One half of an overhead watering boom: it feeds nine nozzle holders with up to 14.4 L/min at about 3 bar. Positions are from the boom's middle. The holders clamp round a 48 mm pipe, 350 mm apart from 175 mm on, each with a 9.6 mm spigot from below. Water enters from above at 1,750 mm through a 19 mm port.

The pipe runs from 33 to 3,033 mm. A plug enters each end, 45 mm in diameter for the first 21 mm and 43.7 mm beyond. Its O-ring, 3 mm thick, lies in a 38.9 mm groove at least 33 mm in. M6 screws hold the plugs 16 mm from the pipe's ends: one from below at the inner end, one from below and one from above at the outer.

Supports are at 482 and 2,450 mm. A snag may push the tip sideways with 90 N. Yearly need: 400.

Aluminium 6063-T6 tube of 48 x 2 mm is light and, once anodised, stands up to dilute feed. Pipe, water and holders weigh about 27 N/m, which sags 1 mm between the supports. A snag gives 90 N x 2.55 m = 230 N m, or 72 MPa. The nozzle holes lie below and the feed port on top, where sideways bending hardly stresses the wall.

The 44 mm bore keeps the water below 0.1 m/s on either side of the feed, so all nozzles see practically the same pressure.

The bore also squeezes the O-ring from 3 to 2.55 mm. But the ring must first pass the screw holes, whose edges would cut it. Both mouths are therefore opened to 45.2 mm for 23 mm, past the holes; the ring, 44.9 mm across, goes by untouched. A 20 degree ramp then leads it into the bore. The wall left at the mouth is 1.4 mm.

CAD program (FreeCAD, mm):

```python
"""Spray pipe. Lies along x, measured from the middle of the boom."""

import math
import FreeCAD as App
import Part
from FreeCAD import Vector

CLEAR = {3: 3.4, 4: 4.5, 5: 5.5, 6: 6.6, 8: 9, 10: 11}
PIPE_D, PIPE_WALL = 48, 2
PIPE_L, NOZZLES = 3000, 9  # each half, for a bay of 6.4 m
NOZZLE_PITCH, NOZZLE_HOLE = 350, 10
NOZZLE_XS = [(k + 0.5) * NOZZLE_PITCH for k in range(NOZZLES)]
FEED_X = 1750
FEED_HOLE = 19
WAIST_L = 50
COLLAR_T = 8
PIPE_START = WAIST_L / 2 + COLLAR_T
PIPE_END = PIPE_START + PIPE_L
PIPE_SCREW = 16
PIPE_SCREWS = (PIPE_START + PIPE_SCREW, PIPE_END - PIPE_SCREW)
MOUTH_D = 45.2
MOUTH_L = 23
MOUTH_RAMP = 20
MOUTH_END = MOUTH_L + (MOUTH_D / 2 - PIPE_D / 2 + PIPE_WALL) / math.tan(math.radians(MOUTH_RAMP))
Z = Vector(0, 0, 1)


def drill(shape, d, points, along, length):
    """Holes of that length, centred on the points."""
    return shape.cut([Part.makeCylinder(d / 2, length, Vector(*p) - along * (length / 2), along) for p in points])


r = PIPE_D / 2
inside = [(0, MOUTH_D / 2), (MOUTH_L, MOUTH_D / 2), (MOUTH_END, r - PIPE_WALL)]
profile = [(PIPE_START, r), *[(PIPE_START + x, y) for x, y in inside], *[(PIPE_END - x, y) for x, y in reversed(inside)], (PIPE_END, r)]
face = Part.Face(Part.makePolygon([Vector(x, y, 0) for x, y in profile + profile[:1]]))
pipe = face.revolve(Vector(0, 0, 0), Vector(1, 0, 0), 360)
pipe = drill(pipe, NOZZLE_HOLE, [(x, 0, -r) for x in NOZZLE_XS], Z, r)  # for the holders' 9.6 mm spigots
pipe = drill(pipe, CLEAR[6], [(x, 0, -r) for x in PIPE_SCREWS] + [(PIPE_SCREWS[1], 0, r)], Z, r)
pipe = drill(pipe, FEED_HOLE, [(FEED_X, 0, r)], Z, r)

result = pipe
Part.show(result)
```
